An incubator's inner glass door closes against the mouth of a stainless steel chamber. This seal keeps the warm, moist CO2 atmosphere in, and covers the gap between chamber and cabinet.

Distances are outward from the mouth's edge, and forward from the front face of the chamber's flange:
- Mouth 620 x 750 mm, corners R80.
- Flange 1 mm thick, reaching 14 mm outward.
- Cabinet face at -4 mm. Its opening's edge lies 18 mm outward, but in ten places a tab 40 mm wide, flush with the face, reaches in to 4 mm and carries a support pad.
- Support pads fill the space behind the flange up to 9 mm outward, in ten places.
- Closed glass at +7 mm, reaching 22 mm outward.
- Seals against 2 mbar from inside, with light closing force.
- Bears 180 °C for 2 h and 70 % ethanol.
- Goes on and comes off from the front, without tools.
- 1,500 a year.

Silicone bears the hot cycle and stretches enough for a closed ring to be pulled over the flange, so there is no joint to leak. It is pressed in a mould, and the same stretch takes it off the core that forms its groove.

The groove is 0.6 mm wide for a 1 mm flange and grips it by 0.2 mm on each face. Its rear leg stops 10 mm from the mouth, 1 mm clear of the pads.

The lip stands 10 mm in front of the flange, so the glass presses it by 3 mm. It bends rather than being crushed, which keeps the force low: it leans 6.5 mm inward and thins from about 1.8 to 0.8 mm. Leaning inward also lets the chamber's pressure get behind it and push it onto the glass. It touches about 12 mm inside the glass's edge.

A thin apron runs out to 25 mm, 7 mm past the opening's edge, and rests on the cabinet's face with 0.2 mm of press.

A ring of the flange's own size would fail in the hot cycle: from 20 to 180 °C silicone grows about 4.5% more than the steel, which is 29 mm on the flange's 648 mm width or 15 mm a side, while the groove is only 4 mm deep behind the flange, so the ring could buckle and slip off. The ring is therefore moulded 5% smaller, 616 x 739 mm at the groove's floor instead of 648 x 778 mm. On the flange it is stretched by 5.3%, and at 180 °C still by about 0.7%, so it stays taut.

The sizes of the section above are as moulded. Stretched, it is 2.5% slimmer, so on a cold chamber the glass presses the lip by about 2.7 mm, or about 2 mm in the corners, where the stretch also draws the lip inward. The apron keeps about 0.1 mm of press.

The model, in build123d:

```python
"""Gasket, as moulded: 5% smaller than the flange that it is stretched over.

z = 0 is the cabinet's face and +z is forward, so the flange's front face is at z = 4; x = y = 0 is the mouth's centre.
RIM_Y (the flange's front face) and GLASS_Y (the closed glass) are measured from the cabinet's face, negative forward.
"""

from build123d import *

THIN = 1
ROOM_W = 620
ROOM_H = 750
CORNER_R = 80
RIM_R = 5
RIM = 14
RIM_Y = -4
GASKET_W, GASKET_LEG, GASKET_SQUEEZE, GASKET_GRIP, GASKET_LEAN = 25, 1.5, 3, 0.2, 6.5
GASKET_FREE = 0.95  # the groove's floor as moulded, to the flange's edge; keeps the ring taut at 180 °C
BREAK = 18
RIM_PAD = (9, 6)
GLASS_Y = -11


def free(size):
    """A size of the mouth that the ring would fit without stretch."""
    return GASKET_FREE * (size + 2 * RIM) - 2 * RIM


def mouth(grow):
    """The outline of the mouth that the ring would fit without stretch, grown all round."""
    with BuildSketch(mode=Mode.PRIVATE) as plan:
        RectangleRounded(free(ROOM_W) + 2 * grow, free(ROOM_H) + 2 * grow, free(2 * CORNER_R) / 2 + grow)
    return plan.sketch


filled = False

back, face, lip, web, heel = -RIM_Y - THIN + GASKET_GRIP, -RIM_Y - GASKET_GRIP, GASKET_SQUEEZE - GLASS_Y, RIM + 2.2, RIM_PAD[0] + 1
top, nose, tip = GASKET_LEG - RIM_Y, RIM_R + 3, web - GASKET_LEAN
outside = [(GASKET_W, -GASKET_GRIP), (GASKET_W, 1.2), (web, back), (web, top), (tip, lip)]
inside = [(tip - 1, lip), (RIM, top), (nose, top), (nose, face), (RIM, face), (RIM, back), (heel, back), (heel, 1), (BREAK, 1), (BREAK + 2, -GASKET_GRIP)]
with BuildPart(mode=Mode.PRIVATE) as part:
    with BuildSketch(Plane.XZ.shift_origin((free(ROOM_W) / 2, 0, 0))):
        Polygon(*outside, *([(1, lip), (0, -GASKET_GRIP)] if filled else inside), align=None)
    sweep(path=mouth(0).wire())

result = part.part
```
